We need the middle housing of a servo motor: it holds the wound stator and joins the two end brackets, whose faces are 46.5 mm apart. Datum: the front face; angles from +X.

- Stator: steel, 120.09 mm outside, yoke 7 mm thick, 36 mm long, front end at 5.5 mm. It goes in from the rear. A 2 × 2 × 32 mm key at 0°, centred at radius 59.7 mm, clocks it.
- Brackets: at each end a 121.96 mm spigot, 4.2 mm long, with an O-ring; four M6 screws on a 136 mm circle at 30°, 120°, 210° and 300°, reaching in up to 13.3 mm; one 5 mm dowel at 60°, 7.5 mm deep.

Peak torque is 13.8 N m. The stator must stay tight from -20 to 100 °C; bonding at 150 °C is available. Shrink fits are limited to 0.1 mm. Stay inside a 130 mm square. 30,000 a year.

The section is the same from end to end, so I extrude it in 6063-T6 and machine only bore and ends. The barrel is 128 mm across. The screw circle lies outside it, so ribs carry the threads: two a side, 129.4 mm across the flats. Four take screws at each end and one the dowel.

The bore is 120 mm, 0.09 mm tight. Aluminium outgrows steel by 0.0014 mm/K here, so that alone fails near 85 °C. Epoxy cured at 150 °C fills the 0.09 mm of play there, which leaves 0.07 mm of squeeze at 100 °C. At -20 °C the 4 mm wall sees about 114 MPa, and 140 MPa under the keyway, below the yield of about 170 MPa.

A 118 mm shoulder, 1 mm long, stops the stator. Both registers are 122 mm and 4.5 mm deep, so the spigots never bottom. They are turned after the shrink fit, which would otherwise spread them. The keyway ends at radius 60.75 mm, inside the registers, so the O-rings seal on an unbroken bore.

The model, in CadQuery:

```python
"""Frame. Z runs rearward along the axis, and the front face lies at z = 18.5, not at 0."""

import math
import cadquery as cq

LEAD = 0.5  # lead-in chamfer of bores and spigots
POINT = 140  # degrees, point of the drills
PITCH = {2.5: 0.45, 3: 0.5, 4: 0.7, 5: 0.8, 6: 1}
FRAME_FROM, FRAME_TO, BARREL_D = 18.5, 65, 128
RIB_IN, RIB_OUT, RIB_TOP = 27.5, 39, 64.7
GROOVE_W, GROOVE_DEPTH, GROOVE_PITCH = 3.6, 1.2, 5
TIE_CIRCLE = 136
TIE_ANGLE = 120
TIE_M = 6
TIE_DEPTH = 15
DOWEL_ANGLE = 60
DOWEL_D = 5
DOWEL_LENGTH = 10
DOWEL_OUT = 2.5
DOWEL_TIGHT, REAM_STOCK, REAM_ROOM = 0.02, 0.2, 1
REGISTER_D = 122
REGISTER_DEPTH = 4.5
FRAME_RAW_BORE, STATOR_SHOULDER_D = 116.5, 118
STACK_FROM = 24
STATOR_D = 120
LOCK_KEY = 2
LOCK_KEY_AT = 59.7
LOCK_KEY_PLAY = 0.1


def polar(radius, angle):
    return radius * math.cos(math.radians(angle)), radius * math.sin(math.radians(angle))


def slope(angle):
    return math.tan(math.radians(angle))


def turned(*corners):
    """A half section revolved about Z, from corners (diameter, z)."""
    return cq.Workplane("XZ").polyline([(d / 2, z) for d, z in corners]).close().revolve(360, (0, 0, 0), (0, 1, 0))


def drill_depth(m, depth):
    return depth + 2.5 * PITCH[m]


def tapped(m, depth):
    """What a blind tapped hole takes away, along +Z from its countersunk mouth."""
    core, bottom, sink = m - PITCH[m], drill_depth(m, depth), PITCH[m] / 2
    return turned((0, 0), (m + 2 * sink, 0), (m, sink), (m, depth), (core, depth), (core, bottom), (0, bottom + core / 2 / slope(POINT / 2)))


def reamed(d, depth):
    """What a blind reamed hole takes away, along +Z from its countersunk mouth."""
    core, bottom = round(d - REAM_STOCK, 1), depth + REAM_ROOM
    return turned((0, 0), (d + LEAD, 0), (d, LEAD / 2), (d, depth), (core, depth), (core, bottom), (0, bottom + core / 2 / slope(POINT / 2)))


def frame_extrusion():
    """The extruded section: a barrel with eight grooved ribs."""
    length = FRAME_TO - FRAME_FROM
    middle = (RIB_IN + RIB_OUT) / 2
    rib_w, rib_at = RIB_OUT - RIB_IN, RIB_TOP - 10
    grooves = [(side * middle + shift, end * RIB_TOP) for side in (-1, 1) for shift in (-GROOVE_PITCH / 2, GROOVE_PITCH / 2) for end in (-1, 1)]

    def rib_corner(edge):
        x, y = abs(edge.Center().x), abs(edge.Center().y)
        return max(x, y) > RIB_TOP - GROOVE_DEPTH - 0.1 and min(x, y) > 1

    def rib_root(edge):
        x, y = abs(edge.Center().x), abs(edge.Center().y)
        return abs(math.hypot(x, y) - BARREL_D / 2) < 0.01 and min(x, y) > 1

    return (
        cq.Workplane("XY", origin=(0, 0, FRAME_FROM))
        .circle(BARREL_D / 2).extrude(length)
        .rarray(2 * middle, 2 * rib_at, 2, 2).rect(rib_w, 20).extrude(length)
        .rarray(2 * rib_at, 2 * middle, 2, 2).rect(20, rib_w).extrude(length)
        .pushPoints(grooves).rect(GROOVE_W, 2 * GROOVE_DEPTH).cutBlind(length)
        .pushPoints([(y, x) for x, y in grooves]).rect(2 * GROOVE_DEPTH, GROOVE_W).cutBlind(length)
        .edges("|Z").filter(rib_corner).fillet(0.4)
        .edges("|Z").filter(rib_root).fillet(0.8)
        .cut(cq.Workplane("XY", origin=(0, 0, FRAME_FROM)).circle(FRAME_RAW_BORE / 2).extrude(length))
    )


def frame_bore(register=REGISTER_D):
    """The turned bore from the rear end to the front, as (diameter, z): registers, stator seat and its shoulder."""
    return [(register + 2 * LEAD, FRAME_TO), (register, FRAME_TO - LEAD), (register, FRAME_TO - REGISTER_DEPTH), (STATOR_D + LEAD, FRAME_TO - REGISTER_DEPTH),
            (STATOR_D, FRAME_TO - REGISTER_DEPTH - LEAD), (STATOR_D, STACK_FROM), (STATOR_SHOULDER_D, STACK_FROM), (STATOR_SHOULDER_D, FRAME_FROM + REGISTER_DEPTH),
            (register, FRAME_FROM + REGISTER_DEPTH), (register, FRAME_FROM + LEAD), (register + 2 * LEAD, FRAME_FROM)]


frame = frame_extrusion().cut(turned((0, FRAME_TO), *frame_bore(), (0, FRAME_FROM)))

# keyway for the stator; it stays inside the O-rings' bores
keyway = cq.Workplane("XY", origin=(0, 0, FRAME_FROM)).box(
    LOCK_KEY_AT + (LOCK_KEY + LOCK_KEY_PLAY) / 2, LOCK_KEY + LOCK_KEY_PLAY / 2, FRAME_TO - FRAME_FROM, centered=(False, True, False)
)
frame = frame.cut(keyway)

for end, turn in ((FRAME_FROM, 0), (FRAME_TO, 180)):
    tie_hole = tapped(TIE_M, TIE_DEPTH).rotate((0, 0, 0), (1, 0, 0), turn)
    for i in range(4):
        frame = frame.cut(tie_hole.translate((*polar(TIE_CIRCLE / 2, TIE_ANGLE + 90 * i), end)))
    dowel_hole = reamed(DOWEL_D - DOWEL_TIGHT, DOWEL_LENGTH - DOWEL_OUT).rotate((0, 0, 0), (1, 0, 0), turn)
    frame = frame.cut(dowel_hole.translate((*polar(TIE_CIRCLE / 2, DOWEL_ANGLE), end)))

result = frame
```
